This panel closes the upper rear of an indoor vending machine. A technician takes it off by hand to reach the wiring below the electrical box, which itself opens to the machine's front.

Datum: centre of the opening, seen from behind.
- The opening is 947 mm wide between the side sheets and 875 mm high, from the roof's top face down to the joint with the panel below.
- Frame posts, 40 mm wide, stand at x = ±453.5. Each has M4 threads at z = ±375 and ±125.
- The gear inside gives off roughly 100 W and reaches up to z = +152. Warm air must leave above it.
- A 12 mm test finger must not pass.
- The panel carries no load except knocks when the machine is moved.
- It must match a painted steel cabinet.
- 1,200 a year, with no press tools.

A flat sheet is enough, because eight screws on two posts hold it. I cut it by laser from 1.5 mm DC01 and powder coat it. At 943 x 873 mm it leaves 2 mm at each side and 1 mm at top and bottom, so in a true frame it drops in without scraping paint. A panel 945 mm wide would have no gap at the sides in a frame 2 mm too narrow, and would jam. This one keeps 1 mm at each side even then; the posts behind cover the wider gaps.

The eight holes for the M4 screws are level slots, 6 mm long and 4.5 mm high. Round 4.5 mm holes would leave 0.25 mm each way, so the threads on the two posts could stand only 0.5 mm too near or too far apart. A welded frame this wide can be 1 to 2 mm out, and then the screws on one post wouldn't start. The slots take up 2 mm. They sit 18 mm from the edge, on the middle of the posts.

Warm air leaves through sixteen slots centred at z = +307, well above the gear. Each is 90 x 8 mm, so the 12 mm finger stops. Together they open about 113 cm². Rows are 16 mm apart, which leaves 8 mm of steel between slots.

Corners have a 3 mm radius. The rim is what the technician grips, so its edges are broken by 0.3 mm before coating.

CAD program (CadQuery, mm):

```python
"""Back, drawn lying flat about the opening's centre: Y here is the brief's z, and Z is the sheet's thickness."""

import cadquery as cq

CLEAR = {3: 3.4, 4: 4.5, 5: 5.5, 6: 6.6, 8: 9}
SKIN = 1.5
CAB_W = 950
CAB_BOTTOM = 110
CAB_TOP = 1885
TUBE = 40
INNER_W = CAB_W - 2 * SKIN
POST_X = (INNER_W - TUBE) / 2
SERVICE_H = 450  # two vented panels at the back
BACK_H, BACK_ROWS = CAB_TOP - CAB_BOTTOM - 2 * SERVICE_H, (-375, -125, 125, 375)
VENT_L = 90
VENT_W = 8
VENT_PITCH = 16
SLOT_L = 6  # level slots for the M4 screws take up a frame welded 2 mm too wide or too narrow


def vents(columns, rows, x=0, y=0):
    """A field of air slots, to be cut from a sheet."""
    return (
        cq.Workplane("XY", origin=(x, y, 0))
        .rarray(VENT_L + 20, VENT_PITCH, columns, rows)
        .slot2D(VENT_L, VENT_W)
        .extrude(SKIN)
    )


BACK_HOLES = [(s * POST_X, row) for s in (-1, 1) for row in BACK_ROWS]

back = (
    cq.Workplane("XY")
    .box(INNER_W - 4, BACK_H - 2, SKIN, centered=(True, True, False))  # 2 mm free at each side, so a narrow frame doesn't jam it
    .edges("|Z")
    .fillet(3)
    .cut(vents(4, 4, 0, BACK_H / 2 - 130))
    .cut(cq.Workplane("XY").pushPoints(BACK_HOLES).slot2D(SLOT_L, CLEAR[4]).extrude(SKIN))
)

result = back
```
